On the end of a robot joint's motor shaft, this part carries an optical code disc and a small ball bearing that steadies a slower 10 mm tube coming up through the shaft. With z = 0 at the shaft's end, the shaft is 14 mm in diameter, with an 11 mm bore and flats 12.8 mm apart; the disc (36 mm outside, 18 mm bore, 0.6 mm thick) must lie at +2 and is read at 16 mm radius; the bearing is 10 x 15 x 4 mm and ends at +4.5, where a ring 11.4 mm across stands on its inner race and widens to 20 mm at +4.9. Below, the part must pass a 24 mm hole and stay above -8. It turns at 3,030 rpm ahead of a 101:1 gear, must come off for service, and is needed 4,500 times a year.

Disc, bearing and shaft need one common axis, so the hub is turned from 6061-T6 bar.

It grips the last 6 mm of the shaft with a 14.04 mm bore. An M3 set screw at z = -2 bears on a flat, so the hub cannot turn and is released with one key. A thin web, 0.5 mm thick, rests on the shaft's end and sets the height; the bearing sits on the web's other side in a 15.03 mm seat.

The disc lies on the face of the 21 mm body and is centred by a 17.96 mm spigot. Disc and bearing have play in their seats, so both are glued to the hub.

The set screw pushes the hub off centre by up to 0.02 mm, and the disc's play on its spigot can add another 0.02 mm. At the 16 mm track that is 0.04 / 16 = 0.0025 rad on the motor, and after the 101:1 gear only 0.000025 rad at the joint.

CAD program (CadQuery, mm):

```python
"""Small encoder hub. The shaft's end, the brief's z = 0, is at z = 14 here."""

import cadquery as cq

shaft_d = 14
steady = (10, 15, 4)
hub_d, disc_bore = 21, 18
EASE = 0.3
SLIP = 0.04
RACE_PLAY = 0.02
SHAFT_END, HUB_Z, HUB_SCREW_Z, STEADY_Z, DISC_Z, HUB_TOP = 14, 8, 12, 14.5, 16, 18.5  # heights over this program's z = 0

bore, spigot, race, shoulder = shaft_d + SLIP, disc_bore - SLIP, steady[1] + RACE_PLAY + 0.01, steady[1] - 2.5

piece = (
    cq.Workplane("XZ")
    .polyline([
        (bore / 2, HUB_Z), (hub_d / 2, HUB_Z), (hub_d / 2, DISC_Z), (spigot / 2, DISC_Z), (spigot / 2, HUB_TOP),
        (race / 2, HUB_TOP), (race / 2, STEADY_Z), (shoulder / 2, STEADY_Z), (shoulder / 2, SHAFT_END), (bore / 2, SHAFT_END),
    ])
    .close()
    .revolve(360, (0, 0, 0), (0, 1, 0))
    .faces("<Z").edges().chamfer(EASE)
    .faces(">Z").edges().chamfer(EASE)
)
screw_hole = cq.Workplane("YZ", origin=(0, 0, HUB_SCREW_Z)).circle(3 / 2).extrude(hub_d)

result = piece.cut(screw_hole)
```
